At each end of a small air muscle, a latex tube and its woven sleeve are clamped on a metal fitting. This part does the clamping.

- Fitting: a 5 mm spigot, 9 mm long, then a 7.5 mm collar, 3 mm long. A groove 1.5 mm wide and 0.5 mm deep lies at the collar's far end, against a hexagon of 9.5 mm across flats.
- Tube and sleeve on the spigot measure 7.5 mm outside.
- As it is fitted, the part must slide over the sleeve without snagging its threads.
- Once fixed, it must squeeze the rubber by a quarter, lock into the groove and hold a pull of 535 N with air at 0.9 MPa.
- It should not stand out beyond the hexagon's flats.
- Fifty-two are needed a year.

Crimping a ring does all of this without screws. It asks for metal that flows without cracking, so this is 6061 in the softer T4 state. A plain ring needs little more than a saw: drawn tube is cut to length and drilled out.

It is 12 mm long, which covers the spigot and the collar together, so one crimp clamps the rubber and another rolls the rim into the groove. The bore is 7.7 mm, 0.2 mm over the sleeve. At both ends it widens by 0.4 mm all round, so the ring slides over the woven threads and can go on either way.

The outside is 9.5 mm, level with the hexagon's flats. That leaves a wall of 0.9 mm, which the full pull would load to only 535 / 24 mm² = 22 MPa.

CAD program (build123d, mm):

```python
"""Small ferrule."""

from typing import NamedTuple
from build123d import *

BRAID_T, FERRULE_T, FERRULE_PLAY, FERRULE_LEAD = 0.5, 1, 0.2, 0.4


class End(NamedTuple):
    """A size of muscle: the bladder's bore and wall, the air way, then the lengths of hexagon, collar and spigot."""
    name: str
    bore: float
    wall: float
    air: float
    head: float
    collar: float
    spigot: float

    @property
    def neck(self):
        return self.bore + 2 * self.wall + 2 * BRAID_T

    @property
    def flats(self):
        return self.neck + 2 * FERRULE_T

    @property
    def length(self):
        return self.head + self.collar + self.spigot


SMALL = End("Small", 5, 0.75, 2.5, 3, 3, 9)
DOWN = (Align.CENTER, Align.CENTER, Align.MAX)
FLIP = Rot(180, 0, 0)
end = SMALL

length, bore = end.collar + end.spigot, (end.neck + FERRULE_PLAY) / 2
with BuildPart() as ring:
    Cylinder(end.flats / 2, length, align=DOWN)
    with Locations(Pos(), Pos(0, 0, -length) * FLIP):
        CounterSinkHole(bore, bore + FERRULE_LEAD, length, 90)

result = ring.part
```
